The front wheels of a pallet wrapping robot steer on a vertical kingpin, 40 mm in diameter, between two upright cheeks 6 mm thick and 38 mm apart. A part on top of the cheeks turns with the pin, and all its positions count from the pin's axis. It drives a tie link by an M8 screw 68 mm behind, with up to 420 N. At 48° of lock either way it meets a fixed post with 2.6 kN; the post's face then lies 30 mm beside the part's centreline, 56 mm out. The upright tiller's lug, 30 mm wide, rests against it 66 mm ahead. A flat sensor hangs under it 60 mm ahead, on two M3 screws 18 mm apart across the centreline, and a cable bush for a 16 mm hole sits 44 mm ahead. It works indoors; 200 are needed a year.

One flat plate can do all these jobs, so it is laser-cut from 8 mm S355, tapped, and welded to pin and cheeks. The hole is 40.2 mm, which lets the plate slide over the pin before welding.

Ahead of the pin the plate is a plain rectangle 60 mm wide. Its straight sides are the stop faces and its square end, at 66 mm, is the tiller's rest. A post's 2.6 kN acts 36 mm ahead of the pin's front edge: 94 N m on a section of 60 x 8 mm is 20 MPa.

Behind the pin only the link pulls, so the plate tapers to a round end 24 mm across, which leaves 8 mm round the M8 thread. The thickness gives that thread more than six turns, so no nut is needed. The M3 holes are tapped too, and the sensor screws on from below.

The model, in FreeCAD:

```python
"""Steering lever."""

import math
import FreeCAD as App
import Part
from FreeCAD import Vector

UP = Vector(0, 0, 1)
SIDES = (-1, 1)  # right, left
SLIP = 0.2  # play of a part that is welded into a cut hole


def sin(angle):
    return math.sin(math.radians(angle))


def cos(angle):
    return math.cos(math.radians(angle))


def polar(centre, radius, angle):
    return centre + Vector(radius * cos(angle), radius * sin(angle), 0)


KING_X = 613
KING_D = 40
LEVER_T, LEVER_W, LEVER_R, LEVER_END, LEVER_NOSE, LEVER_CABLE_HOLE = 8, 60, 68, 24, 66, 44
TILLER_SENSOR_X = KING_X + LEVER_NOSE - 6
SENSOR_HOLES = 9


def drill(shape, d, spots, way, depth):
    return shape.cut([Part.makeCylinder(d / 2, depth, spot, way) for spot in spots])


def line(start, end):
    return Part.LineSegment(start, end).toShape()


def arc(centre, radius, start, end):
    points = [polar(centre, radius, a) for a in (start, (start + end) / 2, end)]
    return Part.Arc(*points).toShape()


def lever(hub, length, end, nose):
    """The outline of a lever that tapers from its hub to its round end, with a square nose."""
    lean = math.degrees(math.acos((hub - end) / 2 / length))
    centre, tip = Vector(0, 0, 0), Vector(-length, 0, 0)
    left, right = 180 - lean, 180 + lean
    return Part.Wire([
        line(Vector(nose, -hub / 2, 0), Vector(nose, hub / 2, 0)),
        line(Vector(nose, hub / 2, 0), Vector(0, hub / 2, 0)),
        arc(centre, hub / 2, 90, left),
        line(polar(centre, hub / 2, left), polar(tip, end / 2, left)),
        arc(tip, end / 2, left, right),
        line(polar(tip, end / 2, right), polar(centre, hub / 2, right)),
        arc(centre, hub / 2, right, 270),
        line(Vector(0, -hub / 2, 0), Vector(nose, -hub / 2, 0)),
    ])


def sensor_holes(centre):
    return [centre + Vector(0, side * SENSOR_HOLES, 0) for side in SIDES]


plate = Part.Face(lever(LEVER_W, LEVER_R, LEVER_END, LEVER_NOSE)).extrude(UP * LEVER_T)
plate = drill(plate, KING_D + SLIP, [Vector(0, 0, 0)], UP, LEVER_T)
plate = drill(plate, 16, [Vector(LEVER_CABLE_HOLE, 0, 0)], UP, LEVER_T)  # cable way
plate = drill(plate, 8, [Vector(-LEVER_R, 0, 0)], UP, LEVER_T)
plate = drill(plate, 3, sensor_holes(Vector(TILLER_SENSOR_X - KING_X, 0, 0)), UP, LEVER_T)

result = plate
Part.show(result)
```
